When an exercise bike's rear end is lifted, it tips forward until two small wheels at its front take the floor. This is one of those wheels.

- Axle: a fixed steel pin, 10 mm in diameter, 33 mm above the floor while the bike stands.
- The wheel runs in a plastic housing with a window, 23.1 mm wide at its front and narrowing to 22.3 mm at its back, whose sides keep it in place on the pin. Behind the axle there is 29.5 mm of room.
- It must be at least 3 mm clear of the floor while the bike stands.
- The bike tips about a foot's edge 39 mm behind the axle. The wheel must touch down within 10 degrees.
- Load: half of a 38 kg bike, 186 N, rolling slowly for a few metres over hard floors and door sills.
- 60,000 a year.

The radius is boxed in. Standing clearance allows 30 mm and the housing 29.5 mm, while touching down within 10 degrees needs about 26 mm. I take 28 mm, which leaves 5 mm under the wheel.

It rolls a few metres at a time, so it needs no bearing or separate tyre. One PVC moulding turns directly on the pin and is kinder to floors than a hard plastic.

The wheel is 21 mm wide, which leaves at least 0.65 mm to each side. At 22 mm its rim would have 0.6 mm to each side at the front of the window, but only 0.2 mm toward the back. The tolerances of the two mouldings can use that up, and the wheel would then bind. A solid one would be slow to cool and would sink, so a 3 mm rim and a 3 mm web join a thin hub. The hub keeps the full width, which stops the wheel from wobbling.

The shape is the same on both sides of its middle, where the mould parts. The bore opens from 10.3 mm there to 10.5 mm at the ends, which gives draft and running clearance together.

CAD program (FreeCAD, mm):

```python
"""Wheel."""

import FreeCAD as App
import Part
from FreeCAD import Vector

WHEEL_D = 56
WHEEL_W = 21


def spun(profile):
    """A profile (radius, z) revolved about z."""
    points = [Vector(x, 0, z) for x, z in profile]
    face = Part.Face(Part.makePolygon([*points, points[0]]))
    return face.revolve(Vector(0, 0, 0), Vector(0, 0, 1), 360)


r, w = WHEEL_D / 2, WHEEL_W / 2
half = [(r, 0), (r - 0.2, w - 1), (r - 1.2, w), (r - 2.8, w), (r - 3, 1.5), (8.2, 1.5), (8, w), (5.25, w), (5.15, 0)]

result = spun([*half, *((x, -z) for x, z in half[-2:0:-1])])
Part.show(result)
```
